This shaft turns a gearmotor's torque into climbing force at one corner of a goods lift. Heights z run along its axis from the carrier plate's outer face.

The gearmotor has a hollow output with a 30 mm bore and an 8 mm keyway, open from z = -65 to -11. Two 6207 bearings (35 mm bore) fill z = -5 to 12 and z = 43 to 60. The rack has module 4 and 20 degree flanks; its pitch line runs 40 mm from the axis and it spans z = 62 to 102.

The shaft must stay put endwise and still draw out toward the rack once its retainer is off. It carries 5.3 kN at the teeth in daily work and 10.7 kN if another corner is lost, at up to 1 m/s. 800 a year.

Pinion and shaft are one piece, since a separate pinion would need a second keyed joint beside the bearing. A pitch radius of 40 mm at module 4 gives 20 teeth. They are 39 mm wide, nearly the whole rack. At 10.7 kN the root sees about 10,700 / (39 x 4 x 0.32) = 214 MPa. With the wear of daily climbing, that calls for 16MnCr5, hobbed, case-hardened and ground.

Behind the teeth a 44 mm shoulder bears on the outer bearing's ring. A circlip groove just beyond the inner bearing holds the shaft the other way. To draw the shaft, prop the carrier, take off the gearmotor, and lift out the key as well as the circlip: the key's top stands 18 mm from the axis, and the bearings' bores have a radius of only 17.5 mm.

The 30 mm end stops 2 mm short of the gearbox's floor. Its key is 40 mm long, with 32 mm of straight flank. It is pressed at 213 N m / 15 mm / (3 x 32 mm²) = 148 MPa in normal work, and at twice that with a corner lost. The key is therefore the piece to renew after such an event.

The part in CadQuery (millimetres):

```python
"""Pinion shaft. Z counts from the carrier plate's outer face."""

import math
import cadquery as cq

BACKLASH = 0.12
U_X = 433
U_T = 15
LIFT_MODULE = 4
LIFT_TEETH = 20
RACK_X = 510
RACK = 40
BLOCK_T = RACK_X - 2 - U_X - U_T
BLOCK_PILOT = 5
BEARINGS = {"6207": (35, 72, 17)}
CIRCLIPS = {35: (33, 1.5)}
KEYS = {30: (8, 7, 4)}
SEAT = 0.012
LEAD = 0.5


def key_form(d, middle, length):
    """A round-ended key, or its seat, on the +X side of a shaft along Z."""
    width, height, depth = KEYS[d]
    plane = cq.Plane(origin=(d / 2 - depth, 0, middle), xDir=(0, 0, 1), normal=(1, 0, 0))
    return cq.Workplane(plane).slot2D(length, width).extrude(height)


def gear_outline(module, teeth):
    """Involute teeth of 20 degrees, a little wider at the root; the first stands on +X."""
    pressure, pitch_r = math.radians(20), module * teeth / 2
    base, tip, root = pitch_r * math.cos(pressure), pitch_r + module, pitch_r - module * 1.25
    middle, step = 0.55 * base + 0.45 * tip, 2 * math.pi / teeth

    def involute(a):
        return math.tan(a) - a

    half = (math.pi * module / 2 - BACKLASH) / (2 * pitch_r) + involute(pressure)

    def polar(r, a):
        return (r * math.cos(a), r * math.sin(a))

    def flank(r, k, side):
        widening = 0.07 * module / r if r < base else 0
        return polar(r, k * step + side * (half - involute(math.acos(min(base / r, 1))) + widening))

    gear = cq.Workplane("XY").moveTo(*flank(root, 0, -1))
    for k in range(teeth):
        gear = (
            gear.lineTo(*flank(base, k, -1))
            .threePointArc(flank(middle, k, -1), flank(tip, k, -1))
            .threePointArc(polar(tip, k * step), flank(tip, k, 1))
            .threePointArc(flank(middle, k, 1), flank(base, k, 1))
            .lineTo(*flank(root, k, 1))
            .threePointArc(polar(root, (k + 0.5) * step), flank(root, k + 1, -1))
        )
    return gear.close()


def tooth_gaps(module, teeth, start, end):
    """The gaps, out of a blank of the tip diameter."""
    gear = gear_outline(module, teeth).extrude(end - start)
    ring = cq.Workplane("XY").circle(module * (teeth / 2 + 3)).extrude(end - start).cut(gear)
    return ring.translate((0, 0, start))


def tip_d(module, teeth):
    return module * (teeth + 2)


LIFT_KEY, LIFT_FACES = (-39, 40), (RACK_X - U_X - U_T, RACK_X + RACK - 1 - U_X - U_T)

d, (start, end) = BEARINGS["6207"][0], LIFT_FACES
groove_d, circlip_t = CIRCLIPS[d]
groove = -BLOCK_PILOT - 1.6
groove_end = groove + circlip_t + 0.1  # 0.1 wider than its circlip
tip_r = tip_d(LIFT_MODULE, LIFT_TEETH) / 2

# Edges get a lead-in, except at the circlip groove
shaft = (
    cq.Workplane("XZ")
    .polyline([
        (0, -63),
        (15 - LEAD, -63),
        (15, -63 + LEAD),
        (15, -10),
        (d / 2 - LEAD, -10),
        (d / 2, -10 + LEAD),
        (d / 2, groove),
        (groove_d / 2, groove),
        (groove_d / 2, groove_end),
        ((d + SEAT) / 2, groove_end),
        ((d + SEAT) / 2, BLOCK_T),
        (22 - LEAD, BLOCK_T),
        (22, BLOCK_T + LEAD),
        (22, start),
        (tip_r - LEAD, start),
        (tip_r, start + LEAD),
        (tip_r, end - LEAD),
        (tip_r - LEAD, end),
        (0, end),
    ])
    .close()
    .revolve(360, (0, 0), (0, 1))
    .cut(tooth_gaps(LIFT_MODULE, LIFT_TEETH, start, end))
    .cut(key_form(30, *LIFT_KEY))
)

result = shaft
```
